Design the plate that carries the lift drive of a wafer robot: ball screw, motor and brake. Take the screw's axis as datum, with x towards the body's axis, 86 mm away. The screw's support unit has a 36 mm body and four M4 screws on a 44 mm circle, at 45° to x. The motor is 50 mm across, with a 22 mm pilot and four M4 threads on a 36 mm circle. It stands 51.25 mm from the screw at 79°, and its belt must be tightened. Three M4 studs for the brake sit at 27 mm radius, at 0°, 180° and 270°. Three pillars with M4 threads hold the plate at (28, −30), (36, 22) and (6, 81). The cover's inside lies 122 mm from the body's axis. The screw pushes with up to 500 N. Yearly need: 200.

Screw and motor must stay parallel and at belt distance, so one flat plate takes both. It is milled from 6 mm 6061, with the support's 36 mm seat bored through. Its outline is a taut line round the screw, the motor and the three pillars. The corner nearest the cover, at the third pillar, stays 1.7 mm inside it.

The screw stands 22 mm outside the line between the first and third pillars. So the second pillar must hold the plate down: at 500 N the three bear some 685, −600 and 415 N. The weakest section runs along x, through the screw's bore and two of the brake's holes. There 685 N × 30 mm bends the plate, and 28.7 mm of its width is left. Even with no help from the support's flange, the stress is some 120 MPa, less than half the 275 MPa or so at which 6061-T6 yields.

The motor's pilot and screws sit in slots along the belt's line, with 3 mm of travel to tighten it. Support screws and brake studs go into M4 threads right through the plate. Six millimetres give them more than eight turns, so no nuts are needed. The pillars get 4.5 mm clearance holes, which leave some play to align the screw with its nut before tightening.

The model, in CadQuery:

```python
"""Drive plate. The origin lies on the body's axis, at the plate's underside; the screw's axis is at x = -86."""

import math
import cadquery as cq


def polar(r, angle, *z):
    return (r * math.cos(math.radians(angle)), r * math.sin(math.radians(angle)), *z)


def ring(r, count, start=0):
    return [polar(r, start + 360 * k / count) for k in range(count)]


def moved(spots, centre):
    return [(x + centre[0], y + centre[1]) for x, y in spots]


CLEAR = {2: 2.4, 2.5: 2.9, 3: 3.4, 4: 4.5, 5: 5.5, 6: 6.6}
T25 = dict(name="T2.5", pitch=2.5, land=0.25, back=0.35, tooth=0.7, root=1.5, tip=1.0, groove=1.1, module=0.8)


def pitch_r(teeth, form):
    return teeth * form["pitch"] / (2 * math.pi)


def loop(wheels):
    """Anticlockwise round circles (x, y, r), r negative for one outside the loop: each one's heading in, turn, and the straight run that follows."""
    runs = []
    for (x0, y0, r0), (x1, y1, r1) in zip(wheels, wheels[1:] + wheels[:1]):
        far = math.hypot(x1 - x0, y1 - y0)
        runs.append((math.atan2(y1 - y0, x1 - x0) - math.asin((r1 - r0) / far), math.sqrt(far**2 - (r1 - r0) ** 2)))
    return [(before[0], (after[0] - before[0]) % math.copysign(math.tau, wheel[2]), after[1]) for wheel, before, after in zip(wheels, runs[-1:] + runs, runs)]


def loop_length(wheels):
    return sum(wheel[2] * turn + run for wheel, (_, turn, run) in zip(wheels, loop(wheels)))


def fit_belt(wheels_at, length, short, long):
    """The setting between short and long at which a belt of that length is taut."""
    for _ in range(40):
        middle = (short + long) / 2
        short, long = (middle, long) if loop_length(wheels_at(middle)) < length else (short, middle)
    return round(short, 2)


def centres(teeth_a, teeth_b, length, form):
    a, b = pitch_r(teeth_a, form), pitch_r(teeth_b, form)
    return fit_belt(lambda c: [(0, 0, a), (c, 0, b)], length, a + b, length)


MOTOR_PILOT = 22
MOTOR_PCD = 36
MOTOR_SLIDE = 3
SCREW_AT = (-86, 0)
DRIVE_PLATE_T = 6
DRIVE_PILLARS = [(-58, -30), (-50, 22), (-80, 81)]
SUPPORT_D, SUPPORT_SCREWS = 36, ring(22, 4, 45)  # FK12 support unit
LIFT_TEETH = 30
LIFT_BELT = 177.5
LIFT_MOTOR_WAY = 79
LIFT_C = centres(LIFT_TEETH, LIFT_TEETH, LIFT_BELT, T25)
LIFT_MOTOR = moved([polar(LIFT_C, LIFT_MOTOR_WAY)], SCREW_AT)[0]
BRAKE_HANGERS = [polar(27, a) for a in (0, 180, 270)]


def outline(circles):
    """The wire of a taut line round circles (x, y, r), given anticlockwise."""
    at = lambda c, heading: (c[0] + c[2] * math.sin(heading), c[1] - c[2] * math.cos(heading))
    turns = loop(circles)
    wire = cq.Workplane("XY").moveTo(*at(circles[0], turns[0][0]))
    for circle, following, (heading, turn, _) in zip(circles, circles[1:] + circles[:1], turns):
        wire = wire.threePointArc(at(circle, heading + turn / 2), at(circle, heading + turn))
        wire = wire.lineTo(*at(following, heading + turn))
    return wire.close()


def motor_slots(at, way):
    """Slots in which a motor slides along its belt."""
    return (
        cq.Workplane(cq.Plane(origin=(*at, 0), xDir=polar(1, way, 0), normal=(0, 0, 1)))
        .slot2D(MOTOR_SLIDE + MOTOR_PILOT + 0.4, MOTOR_PILOT + 0.4)
        .pushPoints(ring(MOTOR_PCD / 2, 4, 45))
        .slot2D(MOTOR_SLIDE + CLEAR[4], CLEAR[4])
    )


lead = 0.5

plate = (
    outline([(*SCREW_AT, 33), (*DRIVE_PILLARS[0], 7), (*DRIVE_PILLARS[1], 7), (*LIFT_MOTOR, 25), (*DRIVE_PILLARS[2], 6.5)])
    .extrude(DRIVE_PLATE_T)
    .cut(motor_slots(LIFT_MOTOR, LIFT_MOTOR_WAY).extrude(DRIVE_PLATE_T))
    .faces(">Z")
    .workplane(origin=(0, 0, 0))
    # A seat with its lead-in.
    .pushPoints([SCREW_AT])
    .cskHole(SUPPORT_D, SUPPORT_D + 2 * lead, 90)
    .pushPoints(DRIVE_PILLARS)
    .hole(CLEAR[4])
    # A thread at its major diameter.
    .pushPoints(moved(SUPPORT_SCREWS + BRAKE_HANGERS, SCREW_AT))
    .hole(4)
)

result = plate
```
